In a prosthetic finger, a coupling piece makes the middle joint bend with the knuckle. It joins two ground pins of 2.01 mm, 34.27 mm apart, and swings on both as the finger closes. Near the rear pin it passes a hub of 3.2 mm radius, whose axis lies 5.6 mm from that pin and, with the finger open, 4.4 mm from the line between the pins. At the front it passes a spring coil of 2.25 mm radius, whose axis is never less than 3.5 mm from that line. The slots around it are 4.9 mm wide. A toothed sector comes to rest on its rear end, 2 mm from the pin's centre, when the finger opens. A hard push on the closed fingertip loads it with 625 N, along its length and either way. It works in sweat, and 600 are made a year.

The hub sets the width. From the line between the pins to the hub there is 4.4 − 3.2 = 1.2 mm, so a straight strut may reach 1 mm to each side. It is 2 mm wide and clears the hub by about 0.2 mm, and the coil by at least 0.25 mm.

Strength then comes from thickness. In 2.66 mm sheet, the eyes have (4 − 2.03) × 2.66 = 5.2 mm² beside their holes, and 625 N is 120 MPa there. As a strut of 34.27 mm it buckles at about 2,800 N, over four times the load. The sheet also leaves room in the 4.9 mm slots.

Spring-hard stainless 301 stands sweat and the rubbing of the pins. The outline is cut by laser, but a cut edge is no bearing, so both eyes are drilled and reamed to 2.03 mm.

The eyes are 4 mm across, which puts the rear one where the sector needs its stop. Fillets of 1 mm lead from them into the strut.

CAD program (CadQuery, mm):

```python
"""Short link."""

import math
import cadquery as cq

INNER_LENGTH = {"long": 42, "short": 35}
KNUCKLE_OPEN = 3
MIDDLE_OPEN = 9
STOP_D = 4
LINK_SEAT = 2
BASE_PIN_R = 5.6
BASE_PIN_ANGLE = -118
OUTER_PIN_R = 5
OUTER_PIN_ANGLE = 153
LINK_EYE = LINK_SEAT + 0.03
LINK_THICK, LINK_WIDTH = 2.66, 2


def polar(r, angle, centre=(0, 0)):
    return (centre[0] + r * math.cos(math.radians(angle)), centre[1] + r * math.sin(math.radians(angle)))


BASE_PIN = polar(BASE_PIN_R, BASE_PIN_ANGLE)


def link_span(size):
    """Length and slope of the link between its pins, with the finger open."""
    end = polar(OUTER_PIN_R, OUTER_PIN_ANGLE - KNUCKLE_OPEN - MIDDLE_OPEN, polar(INNER_LENGTH[size], -KNUCKLE_OPEN))
    return math.dist(BASE_PIN, end), math.degrees(math.atan2(end[1] - BASE_PIN[1], end[0] - BASE_PIN[0]))


size = "short"

length = link_span(size)[0]
eyes = [(0, 0), (length, 0)]

link = (
    cq.Workplane("XY")
    .box(length, LINK_WIDTH, LINK_THICK, centered=(False, True, False))
    .pushPoints(eyes)
    .circle(STOP_D / 2)
    .extrude(LINK_THICK)
)
link = (
    link.edges("|Z")
    .filter(lambda e: abs(e.Center().y) > LINK_WIDTH / 4)
    .fillet(LINK_WIDTH / 2)
)
link = (
    link.faces(">Z")
    .workplane(origin=(0, 0, 0))
    .pushPoints(eyes)
    .hole(LINK_EYE)
)

result = link
```
